- Cools twelve power transistors on an upright circuit board, in a sealed battery case with no fan.
- Heat: about 6 W in all, at 80 A.
- Datum: the middle of the transistor group, on the board's face; y is up.
- The transistors stand in two columns at x = ±15.5, about 78 mm tall, and are 4.4 high. Soft thermal pads, 12 x 80 and 2 thick when free, lie on them.
- Four M3 screws come through the board from behind, at x = ±17.5, y = ±44, with 6 mm spacers on the board.
- Room: 64 mm in front of the board; bolted cable joints begin at y = -52.
- 10,000 a year.

With no fan, rising air carries most of the heat away and radiation the rest, so the fins must run upright. That makes the part a constant section, which I have extruded in 6063-T6, saw to 98 mm and anodise black. It covers both columns and ends 3 mm above the cable joints.

The section is 57.5 wide and 21 high: a 5 mm base that spreads the heat, and nine fins, 1.5 thick, every 7 mm. The 5.5 mm gaps leave the air a way through. Fins and base give roughly 0.034 m²; at 5 W/m²K, 6 W should warm it by about 35 K, which has to be tested.

The screws come from behind, so the base is tapped M3. At x = ±17.5 each hole falls midway between two fins, and a screw that comes through meets no metal. On the 6 mm spacers the pads are squeezed from 2 to 1.6 mm, so they press on all the transistors with little force on the board.

The part in FreeCAD (millimetres):

```python
"""Heat sink. Its back lies on z = 0, 6 mm in front of the board's face; x and y are the brief's."""

import FreeCAD as App
import Part
from FreeCAD import Vector

SINK_L = 98
SINK_BASE = 5
SINK_H = 21
FIN_T, FIN_PITCH, FIN_COUNT, FIN_ROOT_R, FIN_TIP_R = 1.5, 7, 9, 1, 0.5
SINK_SCREWS = [(x, y) for x in (-17.5, 17.5) for y in (-44, 44)]


def long_edges(shape, *levels):
    """The edges that run the length of the sink at the given heights."""
    return [
        e for e in shape.Edges
        if abs(e.CenterOfMass.y) < 1e-4
        and any(abs(e.CenterOfMass.z - z) < 1e-4 for z in levels)
    ]


half = ((FIN_COUNT - 1) * FIN_PITCH + FIN_T) / 2
sink = Part.makeBox(2 * half, SINK_L, SINK_H, Vector(-half, -SINK_L / 2, 0))

# Gaps between the fins
gaps = [
    Part.makeBox(FIN_PITCH - FIN_T, SINK_L + 2, SINK_H,
                 Vector(-half + FIN_T + i * FIN_PITCH, -SINK_L / 2 - 1, SINK_BASE))
    for i in range(FIN_COUNT - 1)
]
sink = sink.cut(gaps)

sink = sink.makeFillet(FIN_ROOT_R, long_edges(sink, SINK_BASE))
sink = sink.makeFillet(FIN_TIP_R, long_edges(sink, 0, SINK_H))

# Screw holes
screws = [Part.makeCylinder(3 / 2, SINK_BASE + 2, Vector(x, y, -1)) for x, y in SINK_SCREWS]
sink = sink.cut(screws)

result = sink
Part.show(result)
```
